Two limit sensors watch a ram that slides up and down in front of a steel saddle plate. They need a holder on the saddle. Positions: x from the ram's axis, z from the saddle's middle, "out" from its face.

- Two metal cams pass on the ram, their faces at x = 140 mm. One runs in a lane 100 mm out, the other 135 mm out.
- Sensors: 26 mm wide, 40 mm high, 12 mm thick, 30 g each, two M4 screws 26 mm apart in height. They face the ram, centred at z = -150 mm.
- Gap to the cams: 2 mm. The sensors see 4 mm. The cams are welded on and may be off by 2.5 mm in x, so the gap must be adjustable.
- Saddle: 24 mm thick, may be tapped. Free face from x = 146 to 248 mm, but for an M12 screw at x = 218, z = -138 mm, whose 20 mm counterbore must stay open. A guide block ends at z = -184 mm.
- Spatter and oil mist.
- 60 a year.

Both sensors need the same x, so they can share one upright face. An L of 4 mm S235 sheet, laser-cut, bent once and painted, provides it.

The leg's face stands at x = 154 mm. With the 12 mm sensor on it, 2 mm remain to the cam. The leg reaches 160 mm out, past the outer sensor's edge at 148. It is 44 mm high, just more than the sensors, and ends 12 mm above the guide block. Four M4 threads in the sheet hold them, so no nuts are needed behind.

The foot is 42 mm long and points away from the ram, where a key can reach its two M5 screws. Their slots are 11.5 mm long and 5.5 mm wide. That moves the bracket 3 mm each way and covers the 2.5 mm of cams that are off alike. Both gaps are set together, so the bracket alone can't serve cams that are off in opposite ways: with 2 mm at one, the other gap may be 7 mm, and the sensor sees only 4. The bracket is therefore set to 2 mm at the cam whose face has the greater x. The other sensor is packed off the leg with steel shims, up to 5 mm, until its gap is 2 mm too, and its M4 screws are longer by as much.

CAD program (build123d, mm):

```python
"""Sensor bracket. Its origin lies on the saddle's face at the brief's x = 154, z = -150.

Here y is the brief's z, and z points out from the saddle."""

from build123d import *

CLEAR = {4: 4.5, 5: 5.5, 6: 6.6, 8: 9, 10: 11, 12: 13.5, 16: 17.5, 20: 22}
SENSOR_PITCH = 26
SENSOR_BRACKET, SENSOR_BRACKET_AT, LIFT_SENSOR_OUT = (42, 44, 160, 4), (154, -150), (100, 135)
SENSOR_SLOT = 11.5  # sets the gap of 2 to the cams, by 3 each way
SENSOR_BRACKET_BOLTS = [(SENSOR_BRACKET_AT[0] + 28, SENSOR_BRACKET_AT[1] + z) for z in (-11, 11)]
DOWN = (Align.CENTER, Align.CENTER, Align.MAX)
X, Y, Z = Vector(1, 0, 0), Vector(0, 1, 0), Vector(0, 0, 1)


def at(point=(0, 0, 0), way=Z, across=None):
    """A place whose z points along way and whose x points along across."""
    return Location(Plane(origin=point, z_dir=way, x_dir=across or (Y if abs(way.X) > 0.9 else X)))


def shifted(spots, du, dv):
    return [(u + du, v + dv) for u, v in spots]


def outline(corners):
    """A polygon; a third number at a corner is its radius."""
    with BuildSketch() as sketch:
        Polygon(*[c[:2] for c in corners], align=None)
        for u, v, radius in (c for c in corners if len(c) > 2 and c[2]):
            fillet(sketch.vertices().sort_by_distance((u, v, 0))[0], radius)
    return sketch.sketch


def inset(line, by):
    """The open polyline moved to its left."""
    points = [Vector(*p) for p in line]
    left = [Z.cross((b - a).normalized()) for a, b in zip(points, points[1:])]
    return [tuple(p + (m + n) * (by / (1 + m.dot(n))))[:2] for p, m, n in zip(points, left[:1] + left, left + left[-1:])]


def folded(line, t, radius):
    """Section of a bent sheet: the metal lies left of the line, and every bend has this inside radius."""
    points = [Vector(*p) for p in line]
    turns_left = [(b - a).cross(c - b).Z > 0 for a, b, c in zip(points, points[1:], points[2:])]
    near = [0, *(radius + t * left for left in turns_left), 0]
    far = [0, *(radius + t * (not left) for left in turns_left), 0]
    return outline([(*p, r) for p, r in zip(line, near)] + [(*p, r) for p, r in zip(inset(line, t), far)][::-1])


def prism(sketch, length, place=Location(), mode=Mode.ADD):
    extrude(place * sketch, amount=length, dir=Plane(place).z_dir, mode=mode)


def bore(places, d, depth):
    with Locations(*places):
        Cylinder(d / 2, depth, align=DOWN, mode=Mode.SUBTRACT)


SENSOR_HOLES = [(0, side * SENSOR_PITCH / 2) for side in (-1, 1)]


def across_y(y):
    """The x-z plane at y; what is drawn on it grows toward the viewer."""
    return at((0, y, 0), -Y)


foot, width, out, t = SENSOR_BRACKET
with BuildPart() as bracket:
    prism(folded([(0, out), (0, 0), (foot, 0)], t, t), width, across_y(width / 2))
    with BuildSketch():
        with Locations(*shifted(SENSOR_BRACKET_BOLTS, *(-v for v in SENSOR_BRACKET_AT))):
            SlotOverall(SENSOR_SLOT, CLEAR[5])
    extrude(amount=t, mode=Mode.SUBTRACT)
    bore([at((0, v, reach), -X) for reach in LIFT_SENSOR_OUT for _, v in SENSOR_HOLES], 4, t)

result = bracket.part
```
